Four posts lift a roller conveyor above its base frame on an indoor vehicle, 800 posts a year. Each stands on a slotted tie, held by an M8 screw whose head lies in the slot, and 125 mm higher it meets the 3 mm flange of a rail with a 9 mm hole for M8, both on one vertical axis 15 mm from the rail's web. When a load hangs over the conveyor's edge the post carries up to 330 N down or 30 N of pull, and a hard stop adds 60 N sideways at its top.

Because the load can reverse, the post must be screwed at both ends and not just stood in place. A 30 mm square slotted profile in 6063-T6 has a 6.8 mm core on its axis, the tapping size for M8, so each end needs only a thread, 20 mm deep.

The sideways load sets the width. Taken as a cantilever, 60 N × 125 mm is 7.5 N m at the foot. Levered over the 15 mm from screw to edge, that is 500 N in the screw, little for M8. The 30 mm face also reaches from the rail's web outward and gives the flange a broad seat.

The length is a saw cut at 125 mm. All four must match closely, because they set whether the conveyor stands level, so I cut them against one stop.

CAD program (FreeCAD, mm):

```python
"""Riser post."""

import FreeCAD as App
import Part
from FreeCAD import Vector

SIDES = (-1, 1)
Z = Vector(0, 0, 1)
DECK_Z = 260
PROFILE, SLOT, SLOT_LIP, CORE = 30, 8.2, 2.2, 6.8  # 30 series profile, slot 8
RISER_TOP = DECK_Z + 2 * PROFILE
END_THREAD = 20
RAIL_Z = 445
POST_L = RAIL_Z - RISER_TOP


def holes(d, depth, points):
    """Holes of that depth, entering the end faces at the points."""
    return [Part.makeCylinder(d / 2, depth, p, Vector(0, 0, -1 if p.z > 0 else 1)) for p in points]


def profile_bar(length):
    """Slotted profile of one cell, centred on the origin, along z."""
    top = PROFILE / 2
    bar = Part.makeBox(PROFILE, PROFILE, length, Vector(-top, -top, -length / 2))
    corners = [e for e in bar.Edges if abs(e.BoundBox.ZLength - length) < 0.01]
    bar = bar.makeFillet(2, corners)

    half = [(SLOT / 2, top), (SLOT / 2, top - SLOT_LIP), (SLOT, top - SLOT_LIP), (SLOT, 10.2), (4, 6)]
    outline = half[::-1] + [(-x, y) for x, y in half]
    points = [Vector(x, y, -length / 2) for x, y in outline]
    slot = Part.Face(Part.makePolygon(points + points[:1])).extrude(Z * length)
    slots = [slot.rotated(Vector(0, 0, 0), Z, a) for a in (0, 90, 180, 270)]
    core = Part.makeCylinder(CORE / 2, length, Vector(0, 0, -length / 2))
    return bar.cut(slots + [core])


post = profile_bar(POST_L)
post = post.cut(holes(8, END_THREAD, [Vector(0, 0, s * POST_L / 2) for s in SIDES]))

result = post.removeSplitter()
Part.show(result)
```
